Close the top of the small water tank inside a mopping robot, for good: it is never opened again.

Put the datum at the tank's front inner corner, seen from above, with heights from its rim. The tank's outline runs through (0, 0), (64, 0), (64, 18), (52, 42), (28, 60) and (0, 60) mm, with 5 mm corner radii. Its ABS wall is 1.6 mm thick. A standpipe, through which the tank breathes and overflows, stands at (23, 48) and ends 3 mm below the rim; its mouth must stay open. The robot's upper shell is 2.5 mm above the rim.

The tank holds clean water at room temperature and is open to air, so there is little pressure. It tilts and shakes with the robot. We build 60,000 a year.

A joint that never opens can be welded, and welding asks for the tank's own material, so the lid is moulded ABS.

The plate follows the tank's outline exactly and is 1.6 mm thick, like the wall it joins. With 0.1 mm for the weld's film, that leaves about 0.8 mm under the shell.

A rib 1.2 mm thick runs round the underside, 0.1 mm inside the tank's wall. It locates the lid for welding. The rib is 2 mm deep with 2° of draft, so it drops in easily.

Flat on the flat rim, a plain plate would melt unevenly in an ultrasonic weld and could leak. So the plate's underside has an energy director, a pointed ridge 0.4 mm high and 0.8 mm wide, all the way round over the middle of the 1.6 mm wall. Its tip is 0.1 mm wide. The ridge melts first, and spreads over the rim as a film of about 0.1 mm. Until then it holds the plate 0.4 mm up, and the rib still reaches 1.6 mm into the tank.

Over the standpipe the underside is plain, so the full 3 mm stays open for air and overflow. The shape draws straight up and down, in a simple two-part mould.

The model, in CadQuery:

```python
"""Water tank lid. The brief's datum, the tank's corner at its rim, is at (36, 88, 70.5) here."""

import cadquery as cq

WATER_Z1 = 70.5


def water_plan(inset=0.0):
    points = [(36, 88), (100, 88), (100, 106), (88, 130), (64, 148), (36, 148)]
    # in by the corner radius and back out, which rounds the corners
    return cq.Workplane("XY", origin=(0, 0, WATER_Z1)).polyline(points).close().offset2D(-5).offset2D(5 - inset)


def rib(outer, inner, depth, draft):
    """A rib below the lid between two insets of its plan, both sides leaning in by the draft."""
    core = water_plan(inner).extrude(-depth, taper=-draft)
    return water_plan(outer).extrude(-depth, taper=draft).cut(core)


lid = (
    water_plan()
    .extrude(1.6)
    .union(rib(1.7, 2.9, 2, 2))
    .union(rib(0.4, 1.2, 0.4, 41))  # energy director, which melts onto the tank's rim
)

result = lid
```
